At the front end of its stroke a small air piston would strike the flat floor of its cylinder. Design the piece that softens that stop.

- Cylinder: 16 mm bore. The piston should come to rest with its front face 1 mm from the floor.
- A 4.98 mm rod runs from the piston through a 5.5 mm hole in the floor. The piece travels with the rod and must stay against the piston without a fastener.
- Air enters through a 1 mm drilling in the bore wall, 0.8 mm from the floor, and must still reach the piston when it is at rest there.
- Resting force: up to 161 N at 8 bar.
- Greased, filtered air; −10 to 90 °C.
- 800 a year.

A flat rubber ring, 1 mm thick, fills the gap that is asked for. Nitrile stands the grease and the temperature. Hole and outline are cut from strip in one stroke of a steel-rule die, which needs no mould.

The hole is 4.6 mm, so the ring stretches by 8 % over the 4.98 mm rod and grips it. The outside is 11 mm. That leaves an open space 2.5 mm wide all round in the 16 mm bore, where the air comes in and acts on the piston's rim. Outside the floor's 5.5 mm hole the ring has about 71 mm² to rest on, so 161 N presses it with 2.3 MPa.

The model, in build123d:

```python
"""Bumper. Softens the stop at the front end of the piston's stroke."""

from build123d import *

BUMPER_D, BUMPER_BORE, BUMPER_T = 11, 4.6, 1  # stretched over the rod
d = BUMPER_D
bore = BUMPER_BORE
thickness = BUMPER_T

with BuildPart() as ring:
    with BuildSketch():
        Circle(d / 2)
        Circle(bore / 2, mode=Mode.SUBTRACT)
    extrude(amount=thickness)

result = ring.part
```
